- One half of a toy's upright gearbox, closed by a child. Datum: y from the base's front, z from the table, depth from the parting plane.
- Motor, upright on the parting plane at y 56.5: 20.1 wide, 15.1 across its flats, 25 long, front face at z 45.8. Bosses: 6.15 in front, 10 behind.
- Axles, 2 mm, reaching 11.5 deep: (65, 53.4) and (75, 58). Clutch shaft, 2 mm, 11 deep: (90, 58).
- Gears: at (65, 53.4) radius 6.5 to 1.5 deep, then a pinion of radius 3.2, ending 5.8 deep; at (75, 58) radius 8.8, ending 5 deep. The clutch's collar ends 6.3 deep.
- The clutch's wheel, radius 12.4, lifts 0.1 past the parting.
- Screws 2.3 × 8 into the other half at (49, 59), (82.5, 44), (57, 13.7). Its 4.6 bosses stand 1.3 into this half.
- Base: floor at z 7.5, with a 5.5 cup down to z 4.2 at y 60, centred on the parting. A 2.3 × 8 screw comes up through it and pulls with up to 100 N. Round the floor stands a socket for the leg, its rim at z 12. At the floor it reaches 11.15 from the parting between y 42.65 and 68.65, its front curving back to y 46.5 at the sides, and 8.85 from there to y 73.85.
- Two 1.2 leads leave the foot at y 52 and 67.5.
- Drum torque: 75 N mm.
- Yearly: 100,000.

Everything in the gearbox is laid into this half first, so it has to hold the parts without screws. It is moulded in ABS with a 1.5 mm skin. Ribs cut to the motor's section cradle the can, and two more catch its ends. The axles and the clutch shaft stand in blind bosses, which need no fasteners. Grooves 1 mm wide in the rib under the motor pinch the 1.2 mm leads.

The foot carries the screw's pull. A 5.2 mm spigot enters the base's cup; 100 N over its roughly 17 mm² is 6 MPa, but it hangs from this half only, which bends its root. A gusset therefore ties it to the side wall and the lowest screw cup. The spigot's pilot hole runs along the leg, across the mould's opening, and takes the one slide.

A 1 mm lip along the top and the leg's back keeps the halves in line. The screw cup beside the clutch keeps only the lower half of its socket, so that the wheel can lift past it.

The model, in CadQuery:

```python
"""Right shell. x and y here are the brief's y and z; z is the depth from the parting plane, outward."""

from math import radians, sqrt, tan
import cadquery as cq

WALL = 1.5
RIB = 1.2
DRAFT = 1
FINE_DRAFT = 0.6  # ribs and bores
PLAY = 0.15  # between mouldings that nest
SCREW_L = 8
PILOT_D, CLEAR_D, COUNTERBORE_D = 1.85, 2.6, 5.2
BOSS_D, CUP_D = 4.6, 7.2  # the boss that takes the thread, and the cup that takes the head
LEAD_HOLES = (52, 67.5)
DRUM_AXIS = (90, 58)  # y, z
GEARBOX_X, HEAD_HALF, LEG_HALF, SPINE_HALF, BULGE_HALF = 32, 13, 11, 8.7, 7
HEAD_FRONT, HEAD_STEP, HEAD_BACK, HEAD_TOP, BROW_TOP, CHIN = 42.5, 53.5, 99.5, 72.7, 63.5, 46.5
JAW = ((66.5, 37.3), (HEAD_BACK, 43.3))
LEG_FRONT, LEG_SAG, LEG_BACK, SPINE_BACK, FOOT_Z = 42.8, 3.8, 68.5, 73.7, 7.5
BULGE_R, EDGE_R, LIP_H, LIP_W = 14.5, 1, 1, 0.7
TOP_PAD_Y, TOP_PAD_HALF, TOP_PAD_H = (79, 89.5), 7, 1.2
PANEL_Y, PANEL_Z, PANEL_H = (69.5, 79.5), (50.3, 68.5), 2.5
PANEL_WINDOWS = ((52.5, 58.8), (59.8, 62.5), (63.5, 66.5))
BEAD_Y, BEAD_ZS, BEAD_W, BEAD_H = 85, (55, 60.6, 64.6), 0.9, 0.4
REAR_VENTS, FRONT_VENTS, VENT_PITCH = (12, (88.7, 97), 48), (4, (53.5, 60.5), 56.7), 1.65  # count, span in y, lowest z
SHORT_VENTS, SHORT_VENT_BY = (7, 8), 1.7  # two of the rear vents begin further back
DUMMY_SCREW, DUMMY_D = (57, 52.5), 4.4
SHELL_SCREWS, SHELL_SEAT, BOSS_SOCKET = ((49, 59), (82.5, 44), (57, 13.7)), 2.8, 1.3
SPIGOT_Y, SPIGOT_D, SPIGOT_END, SPIGOT_TOP = 60, 5.2, 4.2, 9.8
MOTOR_D = 20.1
MOTOR_FLATS = 15.1
MOTOR_L = 25
NOSE_D = 6.15
END_CAP_D = 10
MOTOR_Y, MOTOR_Z, MOTOR_RIBS, MOTOR_TAG = 56.5, 45.8, (27, 39), 5.5  # MOTOR_Z: its front face
MOTOR_HEEL, LEAD_GROOVE = MOTOR_Z - MOTOR_L - 0.3, 1  # the rib under the motor, and the grooves in it that pinch the leads
NOSE_RIB_BACK = 61  # the rib over the motor ends 0.9 clear of the worm wheel's teeth
MODULE = 0.5
SMALL_TEETH, SMALL_PINION, LARGE_TEETH, LARGE_PINION, CLUTCH_TEETH = 24, 10, 34, 12, 48
WORM_D = 6
FACE = 3
SHAFT_D = 2
BORE_D = 2.1
AXLE_L = 23
GEAR_PLAY = 0.2
SMALL_X, LARGE_X = (-1.5, 5.8), (-4, 5)  # the ends of each compound gear, from the parting
LARGE_AXIS = (DRUM_AXIS[0] - MODULE * (LARGE_PINION + CLUTCH_TEETH) / 2, DRUM_AXIS[1])
SMALL_Y = MOTOR_Y + WORM_D / 2 - MODULE + MODULE * SMALL_TEETH / 2
SMALL_AXIS = (SMALL_Y, LARGE_AXIS[1] - sqrt((MODULE * (SMALL_PINION + LARGE_TEETH) / 2) ** 2 - (LARGE_AXIS[0] - SMALL_Y) ** 2))
CLUTCH_WHEEL_X = 28.3
CLUTCH_SPRING_L = 5
CLUTCH_COLLAR_L = 2
CLUTCH_COLLAR_X = CLUTCH_WHEEL_X + FACE + CLUTCH_SPRING_L


def outline(*points):
    """A face inside these points. A third number rounds that corner."""
    sketch = cq.Sketch().polygon([p[:2] for p in points + points[:1]])
    for x, y, radius in (p for p in points if len(p) == 3):
        sketch = sketch.vertices(cq.selectors.NearestToPointSelector((x, y, 0))).fillet(radius).reset()
    return sketch


def rectangle(xs, ys, radius=0):
    corner = (radius,) if radius else ()
    (x0, x1), (y0, y1) = sorted(xs), sorted(ys)
    return outline((x0, y0, *corner), (x1, y0, *corner), (x1, y1, *corner), (x0, y1, *corner))


def about(middle, width):
    return middle - width / 2, middle + width / 2


def grown(span, by):
    return span[0] - by, span[1] + by


def tapered(sketch, start, end, angle=DRAFT, bevel=0):
    """The sketch drawn along z: true to size at start, leaning in toward end, whose edge may be bevelled."""
    body = cq.Workplane("XY", origin=(0, 0, start)).placeSketch(sketch).extrude(end - start, taper=angle)
    if bevel:
        body = body.faces(">Z" if end > start else "<Z").edges().chamfer(bevel)
    return body


def pin(at, d, start, end, angle=FINE_DRAFT, bevel=0, mouth=0):
    """A boss or a core pin: d across at start, narrowing toward end. bevel breaks its end; mouth gives the hole a lead-in."""
    way = 1 if end > start else -1
    radius = lambda z: d / 2 - abs(z - start) * tan(radians(angle))
    first = [(d / 2 + mouth, start), (radius(start + way * mouth), start + way * mouth)] if mouth else [(d / 2, start)]
    last = [(radius(end - way * bevel), end - way * bevel), (radius(end) - bevel, end)] if bevel else [(radius(end), end)]
    return (
        cq.Workplane("XZ", origin=(*at, 0))
        .polyline([(0, start), *first, *last, (0, end)])
        .close()
        .revolve(360, (0, 0, 0), (0, 1, 0))
    )


def boss(at, d, tip, root, bevel=0):
    """A boss that is d across at its tip and widens toward its root."""
    return pin(at, d + 2 * abs(root - tip) * tan(radians(FINE_DRAFT)), root, tip, bevel=bevel)


def shell_body(wall):
    """Half of the gearbox, from the parting at z = 0 outward, or the room in it."""
    front, back, top, brow, chin = HEAD_FRONT + wall, HEAD_BACK - wall, HEAD_TOP - wall, BROW_TOP - wall, CHIN + wall
    (jaw_y, jaw_z), (_, nape_z) = JAW
    step, middle = HEAD_STEP + wall, (jaw_y + HEAD_BACK) / 2
    r = () if wall else (EDGE_R + 0.6,)

    # The head: the skull down to the jaw, and the face in front of it
    skull = outline((jaw_y + wall, jaw_z + 1.2 * wall, *r), (back, nape_z + 0.8 * wall, *r), (back, top, *r), (jaw_y + wall, top))
    if wall:
        fronts = [rectangle((front, middle), (chin, brow)), rectangle((step, middle), (chin, top))]
    else:
        fronts = [outline((front, chin, *r), (middle, chin), (middle, top), (step, top, *r), (step, brow, EDGE_R), (front, brow, *r))]
    head = tapered(skull, 0, HEAD_HALF - wall)
    for sketch in fronts:
        head = head.union(tapered(sketch, 0, HEAD_HALF - wall))
    if not wall:
        head = head.faces(">Z").edges().fillet(EDGE_R)

    lean = tan(radians(DRAFT))
    half, spine, end = LEG_HALF - wall, SPINE_HALF - wall, SPINE_BACK - wall
    leg = (
        cq.Workplane("XZ")
        .moveTo(LEG_FRONT + wall, 0)
        .threePointArc((LEG_FRONT + wall + LEG_SAG / 4, half / 2), (LEG_FRONT + LEG_SAG + wall / 2, half))
        .lineTo(LEG_BACK - wall - 0.1, half)
        .lineTo(LEG_BACK - wall, spine)
        .lineTo(end - spine * lean, spine)
        .lineTo(end, 0)
        .close()
        .extrude(-HEAD_TOP)
        .intersect(tapered(rectangle((0, HEAD_BACK), (FOOT_Z + wall, CHIN + 3)), 0, HEAD_HALF, FINE_DRAFT))
    )

    behind = rectangle((HEAD_BACK - 3, HEAD_BACK + BULGE_R), about(DRUM_AXIS[1], 3 * BULGE_R))
    bulge = pin(DRUM_AXIS, 2 * (BULGE_R - wall), 0, BULGE_HALF - wall, DRAFT, bevel=0 if wall else 0.6)
    bulge = bulge.intersect(tapered(behind, 0, HEAD_HALF, angle=0))
    return leg.union(head).union(bulge)


def along_leg(y, d, start, end):
    """A cylinder in the parting plane, along the leg."""
    return cq.Workplane("XZ", origin=(y, start, 0)).circle(d / 2).extrude(start - end)


def axle_seat(at, gear_end):
    """A blind hole, true to size at its floor, in the boss beside a gear."""
    mouth, floor = gear_end + GEAR_PLAY, AXLE_L / 2 + GEAR_PLAY
    return pin(at, BORE_D + 2 * (floor - mouth) * tan(radians(FINE_DRAFT)), mouth, floor, mouth=0.25)


floor, face, root = HEAD_HALF - WALL, HEAD_HALF, LEG_HALF - WALL
mid_wall = shell_body(WALL / 2)  # ribs and bosses end within the skin

# The skin and the top pad
(near, far), crown = TOP_PAD_Y, HEAD_TOP + TOP_PAD_H
pad = outline((near - 1, HEAD_TOP - 2), (far + 1, HEAD_TOP - 2), (far - 1, crown), (near + 1, crown))
shell = shell_body(0).union(tapered(pad, 0, TOP_PAD_HALF, bevel=0.9)).cut(shell_body(WALL))

# The motor's cradle and the notches for its leads
motor = (
    cq.Workplane("XZ", origin=(MOTOR_Y, 0, 0))
    .circle(MOTOR_D / 2 + 0.1)
    .extrude(-HEAD_TOP)
    .intersect(cq.Workplane("XZ", origin=(MOTOR_Y, 0, 0)).rect(2 * MOTOR_D, MOTOR_FLATS + 0.2).extrude(-HEAD_TOP))
)
low_rib, high_rib = [tapered(rectangle((LEG_FRONT, LEG_BACK), about(z, RIB)), root + 0.1, 2, FINE_DRAFT) for z in MOTOR_RIBS]
cradle = (
    low_rib.union(high_rib)
    .cut(motor)
    .union(tapered(rectangle((LEG_FRONT, NOSE_RIB_BACK), (MOTOR_Z + 0.05, MOTOR_Z + 0.05 + WALL)), root + 0.1, 0, FINE_DRAFT))
    .union(tapered(rectangle(about(MOTOR_Y, 7), (MOTOR_HEEL - WALL, MOTOR_HEEL)), root + 0.1, 2, FINE_DRAFT))
    .cut(along_leg(MOTOR_Y, NOSE_D + PLAY, MOTOR_Z - 1, MOTOR_Z + 3))
    .cut(along_leg(MOTOR_Y, END_CAP_D + 0.2, MOTOR_HEEL - 3, MOTOR_HEEL + 1))
    .intersect(mid_wall)
)
shell = shell.union(cradle)
for y in LEAD_HOLES:
    shell = shell.cut(along_leg(y, 3, FOOT_Z - 1, FOOT_Z + WALL + 0.5))

# The lip along the head's top and the leg's back that keeps the shells in line
top, back = HEAD_TOP - WALL, SPINE_BACK - WALL
for xs, ys in (((HEAD_STEP + 4, HEAD_BACK - 4), (top, top + LIP_W)), ((back, back + LIP_W), (FOOT_Z + 4, JAW[0][1] - 3))):
    shell = shell.union(tapered(rectangle(xs, ys), 0, -LIP_H, angle=0))

shell = shell.union(along_leg(SPIGOT_Y, SPIGOT_D, SPIGOT_END, SPIGOT_TOP))
# A gusset ties the spigot to the side wall and to the lowest screw's cup, and a rib ties that cup to the motor's heel
(near, far), low, (y, z) = about(SPIGOT_Y, SPIGOT_D + 0.6), FOOT_Z + WALL / 2, SHELL_SCREWS[2]
gusset = outline((near, low), (far, low), (far, SPIGOT_TOP + 0.2), (SPIGOT_Y + 0.5, z - 1), (near, z - 1))
shell = shell.union(tapered(gusset, root + 0.1, 0, FINE_DRAFT))
shell = shell.union(tapered(rectangle(about(y, WALL), (z, MOTOR_HEEL - WALL / 2)), root + 0.1, END_CAP_D / 2 + 0.5, FINE_DRAFT))
pilot = pin((SPIGOT_Y, 0), PILOT_D, SPIGOT_END, SPIGOT_END - RIB + SCREW_L + 0.5, mouth=0.3)
shell = shell.cut(pilot.rotate((0, 0, 0), (1, 0, 0), -90))

# Ties a screw boss to the wall next to it
y, z = SHELL_SCREWS[0]
web = tapered(rectangle((y - CUP_D / 2 - 2, y), about(z, 2.6)), HEAD_HALF, 0.3, FINE_DRAFT)
shell = shell.union(web.intersect(mid_wall))

# strain relief for the motor's leads
rib = (MOTOR_HEEL - WALL, MOTOR_HEEL)
relief = tapered(rectangle((LEG_FRONT, LEG_BACK), rib), root + 0.1, END_CAP_D / 2 + 1, FINE_DRAFT).intersect(mid_wall)
groove_mouth = LEAD_GROOVE + 2 * root * tan(radians(FINE_DRAFT))
for y in about(MOTOR_Y, 2 * MOTOR_TAG):
    relief = relief.cut(tapered(rectangle(about(y, groove_mouth), grown(rib, 1)), 0, root, FINE_DRAFT))
shell = shell.union(relief)

# Seats of the two axles and of the clutch's shaft
for at, end in ((SMALL_AXIS, SMALL_X[1]), (LARGE_AXIS, LARGE_X[1]), (DRUM_AXIS, CLUTCH_COLLAR_X + CLUTCH_COLLAR_L - GEARBOX_X)):
    shell = shell.union(boss(at, BOSS_D, end + GEAR_PLAY, floor + 0.1)).cut(axle_seat(at, end))

# Mock instruments: a panel with three windows, beads, vents and a screw head
shell = shell.union(tapered(rectangle(PANEL_Y, PANEL_Z, 1), face - 0.1, face + PANEL_H, bevel=0.6))
for zs in PANEL_WINDOWS:
    shell = shell.cut(tapered(rectangle(grown(PANEL_Y, -2), zs), face + PANEL_H, face + 0.8, 3))
beads = [rectangle((PANEL_Y[1] - 0.5, BEAD_Y), about(z, BEAD_W)) for z in BEAD_ZS]
beads.append(rectangle(about(BEAD_Y, BEAD_W), (SHELL_SCREWS[1][1] + 3, HEAD_TOP - EDGE_R)))
for count, (near, far), lowest in (REAR_VENTS, FRONT_VENTS):
    beads += [rectangle((near + SHORT_VENT_BY * (k in SHORT_VENTS), far), about(lowest + k * VENT_PITCH, 0.6)) for k in range(count)]
for bead in beads:
    shell = shell.union(tapered(bead, face - 0.1, face + BEAD_H, angle=0))
shell = shell.union(
    tapered(rectangle(about(BEAD_Y, BEAD_W), (HEAD_TOP - WALL + 0.2, HEAD_TOP + BEAD_H)), TOP_PAD_HALF - 1, face + BEAD_H, FINE_DRAFT)
)

# A moulded likeness of a slotted screw head
slot = cq.Workplane("XY").box(DUMMY_D + 1, 1, 1).rotate((0, 0, 0), (0, 0, 1), -45).translate((*DUMMY_SCREW, face + 0.7))
shell = shell.union(pin(DUMMY_SCREW, DUMMY_D, face - 0.2, face + 0.7, bevel=0.3).cut(slot))

for at in SHELL_SCREWS:
    skin = face if at[1] > JAW[0][1] else LEG_HALF
    shell = (
        shell.union(boss(at, CUP_D, 0, skin).intersect(mid_wall))
        .cut(pin(at, COUNTERBORE_D, skin + 1, SHELL_SEAT))
        .cut(pin(at, BOSS_D + 0.2, 0, BOSS_SOCKET, mouth=0.3))
        .cut(pin(at, CLEAR_D, BOSS_SOCKET, SHELL_SEAT, angle=0))
    )
y, z = SHELL_SCREWS[1]  # this cup keeps only the lower half of its socket, so that the clutch wheel can lift past it
shell = shell.cut(tapered(rectangle(about(y, CUP_D + 1), (z + 0.5, z + CUP_D)), 0, BOSS_SOCKET + 0.2, angle=0))
shaft_end = rectangle(about(MOTOR_Y, SHAFT_D + 1), (SHELL_SCREWS[2][1], MOTOR_HEEL - WALL))  # room for the motor's shaft
shell = shell.cut(tapered(shaft_end, 0, BOSS_SOCKET, angle=0))

result = shell
```
